This is a finger of a piano-playing machine: a solenoid lifts its tail, and its nose presses a white key. All positions are from the pivot, a 6 mm rod in a plastic bush of 9 mm outside diameter. The solenoid's tip pushes up with 17 N at 103 mm behind the pivot, on a 26 × 9 mm felt pad glued to a face 13 mm below it. The rubber fingertip, 6 mm wide, hangs 89 mm in front, from a face 17 mm below. A 4 mm return spring pushes up at 38 mm in front; its upper end is 5 mm above the pivot. The finger swings down 9.3°, until it meets a felt stop whose top is 6 mm below the pivot, from 33 to 49 mm in front. A second rod with 11 mm collars crosses above, 21 mm in front and 12 mm up. Neighbouring fingers are 13.7 mm apart. The need is 150 a year.

Every feature but one lies in a single plane, so a flat profile does the job. It is laser-cut from 6 mm 6061 plate, which matches the fingertip's width and leaves room for the bush's collar. At 150 a year a mould would not pay.

The top edge dips to 5 mm above the pivot, which leaves 1.5 mm under the crossing collars. Farther forward, the nose's underside rises to 2 mm above the pivot, so it meets the felt stop just at full swing.

The fingertip's root sits in a dovetail, 8 mm at the neck and 11 mm at the head, cut with the outline. It takes the fingertip's load without glue, but it is open at both faces of the plate, so a drop of cyanoacrylate keeps the rubber from creeping out sideways.

The hole for the bush is reamed to 9 mm. The spring's pocket, 4.3 mm wide, is drilled from below. There the tip's 19.7 N bends the nose with 1.0 N m, and the metal above the pocket sees less than 25 MPa.

The part in CadQuery (millimetres):

```python
"""Long white lever."""

import math
import cadquery as cq

PLATE = 6
ROD = (105, 746)
ROW_X = 2
TIP = (194, 729)  # the middle of a nose's sole
SWING = 9.3  # 14 at the tip: a key dip of 10, and 4 for an uneven floor and for the felts
TAIL_Z, TAIL_PAST = 733, 14
FELT = 3
PAD = (26, 9)
DOVETAIL = (8, 11, 5)
BUSH_D = 9
RETURN_POCKET = 4.3
RETURN_X = 143
RETURN_Z = 733
RETURN_LENGTH = 18
STOP_X, STOP_Z, STOP_BAR = 146, 733, (16, 8)


def outline(*corners):
    """A closed outline through corners (x, y) or (x, y, radius)."""
    points = [cq.Vector(*c[:2]) for c in corners]
    path = cq.Workplane("XY")
    for k, (corner, p) in enumerate(zip(corners, points)):
        start, arc = p, None
        if len(corner) == 3:
            back = (points[k - 1] - p).normalized()
            on = (points[(k + 1) % len(points)] - p).normalized()
            r, half = corner[2], math.acos(back.dot(on)) / 2
            start = p + back * (r / math.tan(half))
            middle = p + (back + on).normalized() * (r / math.sin(half) - r)
            arc = (middle, p + on * (r / math.tan(half)))
        path = path.lineTo(start.x, start.y) if k else path.moveTo(start.x, start.y)
        if arc:
            path = path.threePointArc(*arc)
    return path.close()


def dovetail(x, z):
    """The corners of a fingertip's seat in the lever."""
    neck, head, depth = DOVETAIL
    return [(x - neck / 2, z), (x - head / 2, z + depth), (x + head / 2, z + depth), (x + neck / 2, z)]


def make_long_white_lever():
    """A finger about its pivot: the tail over its plunger, the nose over its key. It passes under the black rod."""
    (x, z), swing = ROD, math.radians(SWING)
    row, pad, tip, sole = ROW_X - x, TAIL_Z - z, TIP[0] - x, TIP[1] - z
    stop = (STOP_X + STOP_BAR[0] / 2 - x) * math.sin(swing) + (STOP_Z + STOP_BAR[1] / 2 + FELT - z) * math.cos(swing)  # meets the stop felt at full swing
    end = [(row - TAIL_PAST, pad + 14, 3), (row - TAIL_PAST, pad, 1)]
    tail = [(row + 51, pad + 23, 110), (row + 6, pad + 15, 60), *end, (row + 20, pad, 30), (row + 51, pad + 8, 90)]
    seat = [(tip - PAD[0] / 2, sole, 1), *dovetail(tip, sole), (tip + PAD[0] / 2, sole, 1)]
    nose = [(-20, -7, 30), (0, -11, 12), (26, -7, 8), (34, stop, 2), (58, stop, 15), *seat, (tip + 13, sole + 10, 5),
            (60, 13, 30), (32, 13, 5), (26, 5, 4), (14, 5, 6), (0, 11, 12), (-14, 8, 20)]
    body = outline(*tail, *nose).moveTo(0, 0).circle(BUSH_D / 2).extrude(PLATE)

    # the return pocket ends in the drill's point
    r = RETURN_POCKET / 2
    point = r / math.tan(math.radians(59))
    bit = (
        cq.Workplane("XY", origin=(RETURN_X - x, RETURN_Z - z, PLATE / 2))
        .polyline([(0, 0), (r, 0), (r, RETURN_LENGTH), (0, RETURN_LENGTH + point)])
        .close()
        .revolve(360, (0, 0), (0, 1))
    )
    return body.cut(bit)


result = make_long_white_lever()
```
